- One of two opposite-handed springs that balance a hinged helmet; this is the left one.
- The helmet's weight turns it down with 0 N m open, 31 N m riding (45° lower) and 39 N m packed (65° lower). The pair shares this.
- Let go anywhere, the helmet must rise. Pulling it down may take at most 25 N at 0.8 m.
- Datum: outer face of a fixed 8 mm lug. A 6 mm plate that turns with the helmet begins 138.5 mm further out. Both can be drilled to suit.
- Between them the part surrounds a 38 mm guide, and it goes in through a 70 mm hole.
- It must go in without force while the helmet is open.
- Moved twice each ride, outdoors. 200 a year.

The pair must always beat the weight, but by no more than 25 × 0.8 = 20 N m. A torsion coil round the axle does this without a strut in the rider's way. Wire of 7.5 mm, wound in nine turns of 50 mm mean diameter, gives 0.4 N m a degree. Fitted almost slack, 2° from free, the pair gives 2 N m open, 37 riding and 53 packed: 14 N m over the weight at most.

Packed, each spring carries 26.5 N m, about 720 MPa at the inside of the wire, which is moderate for spring steel.

The coil is 42.5 mm inside, so it stays clear of the 38 mm guide as it tightens. Turns are pitched at 11.5 mm, so they do not rub. Each end bends into a leg parallel to the axle, 29 mm from it, that simply plugs into a hole in lug or plate. The legs lie within a 66 mm circle, so it passes the 70 mm hole. Zinc flake protects it without the risk of hydrogen that electroplating brings.

CAD program (CadQuery, mm):

```python
"""Helmet spring left."""

import math
import cadquery as cq

BOSS_END = 206
LUG_X = 59.5
COIL = (7.5, 25, 9, 11.5, 15)  # torsion spring: wire, mean radius, turns, pitch, bend radius of its legs; 0.4 N m a degree
COIL_PLATE = 6
SIDES = (1, -1)  # left, right
UP = (0, 0, 1)


def polar(radius, angle, x=0, y=0):
    return x + radius * math.cos(math.radians(angle)), y + radius * math.sin(math.radians(angle))


AXLE_END = BOSS_END + COIL_PLATE + 0.5
COIL_LEG_RADIUS, COIL_LEG_LEAD = math.hypot(COIL[1], COIL[4]), math.degrees(math.atan2(COIL[4], COIL[1]))
COIL_LEGS = [polar(COIL_LEG_RADIUS, angle) for angle in (-90 - 2 * COIL_LEG_LEAD, -90)]  # in the lug, and in the plate that turns with the helmet
COIL_LENGTH = AXLE_END + 1.5 - LUG_X
COIL_LEG = (COIL_LENGTH - COIL[2] * COIL[3]) / 2 - COIL[4]


def make_helmet_spring_left():
    """A coil with a leg along its axis at each end. It winds tighter as the helmet comes down, and is put in slack with the helmet open.
    z = 0 is the lug's inner face, 8 mm behind the datum, and z runs out to the plate.
    It is drawn as it sits in the riding position, wound 47°: coil it so that, free, the leg in the plate stands 47° clockwise of its place here, seen from the plate's end."""
    wire, radius, turns, pitch, bend = COIL
    start, low = -90 - COIL_LEG_LEAD, COIL_LEG + bend
    onward = cq.Vector(*polar(1, start + 90))

    helix = cq.Wire.makeHelix(pitch, pitch, radius)
    section = cq.Plane(origin=(radius, 0, 0), xDir=(1, 0, 0), normal=(0, 2 * math.pi * radius, pitch))
    coil = (
        cq.Workplane(section)
        .circle(wire / 2)
        .sweep(helix, isFrenet=True)
        .rotate((0, 0, 0), UP, start)
        .translate((0, 0, low))
    )
    spring = coil
    for k in range(1, turns):
        spring = spring.union(coil.translate((0, 0, k * pitch)))

    for leg, z, way in zip(COIL_LEGS, (0, COIL_LENGTH), SIDES):
        plane = cq.Plane(origin=(*leg, z), xDir=onward, normal=onward.cross(cq.Vector(UP)))
        path = (
            cq.Workplane(plane)
            .lineTo(0, way * COIL_LEG)
            .tangentArcPoint((way * bend, way * bend), relative=True)
        )
        spring = spring.union(cq.Workplane("XY", origin=(*leg, z)).circle(wire / 2).sweep(path))
        corner_end = plane.toWorldCoords((way * bend, way * low, 0))
        spring = spring.union(cq.Workplane("XY", origin=corner_end.toTuple()).sphere(wire / 2 + 0.05))
    return spring


result = make_helmet_spring_left()
```
